Four short arms widen the stance of a clinic balance trainer, which is built 150 times a year, so 600 are needed. Each butts with one end against the side of a 40 mm high frame tube, to which it is welded, and carries a 20 mm upright pillar with a screw foot 178 mm from that end. The foot may push up with 2000 N. A belly pan is held from below by an M4 screw at 138 mm, and a cable loom may lie on top, held at 40 mm by a push-in tie for a 5 mm hole. The same piece must serve all four places.

This is a cantilever: 2000 N × 178 mm gives 356 N m at the weld. A 40 × 40 × 2 mm box tube has a section modulus of 3470 mm³ and sees 103 MPa there, which S235 carries with a factor above two. Its height also matches the tube that it butts against, so the weld runs along flush faces.

It is sawn square to 200 mm, leaving 22 mm beyond the pillar's axis. The pillar's hole is 20.2 mm through both walls, and welds at top and bottom take the foot's tilting. The pan's M4 thread is cut in the lower wall after welding, when its place is final. The 5 mm tie hole goes through the top wall only. I drill it in all four, though not every place has a loom, so that there is one part and no left or right.

The part in CadQuery (millimetres):

```python
"""Foot tube, drawn along Z from its welded end at Z = 0; its underside faces +Y."""

import cadquery as cq

TUBE = 40
TUBE_WALL = 2
RUNNER_W = 60
RUNNER_X = 80
OUTER_X = RUNNER_X + RUNNER_W / 2
FOOT_TUBE_L = 200
PILLAR_INSET = 22
PILLAR_D = 20
PAN_SCREW_INSET = 62
PAN_SCREW_D = 4
TIE_HOLE = 5
LOOM_X = 150


def box_section(width, height, wall, length):
    outer = cq.Workplane("XY").rect(width, height).extrude(length).edges("|Z").fillet(2 * wall)
    inner = cq.Workplane("XY").rect(width - 2 * wall, height - 2 * wall).extrude(length).edges("|Z").fillet(wall)
    return outer.cut(inner)


underside = cq.Workplane("XZ", origin=(0, TUBE / 2, 0))
top = cq.Workplane("XZ", origin=(0, -TUBE / 2, 0))

# Pillars pass through; pan screws enter from below, cable ties from above.
pillar_hole = underside.center(0, FOOT_TUBE_L - PILLAR_INSET).circle((PILLAR_D + 0.2) / 2).extrude(TUBE + 2)
tie_hole = top.center(0, LOOM_X - OUTER_X).circle(TIE_HOLE / 2).extrude(-5)
screw_hole = underside.center(0, FOOT_TUBE_L - PAN_SCREW_INSET).circle(PAN_SCREW_D / 2).extrude(5)

result = (
    box_section(TUBE, TUBE, TUBE_WALL, FOOT_TUBE_L)
    .cut(pillar_hole)
    .cut(tie_hole)
    .cut(screw_hole)
)
```
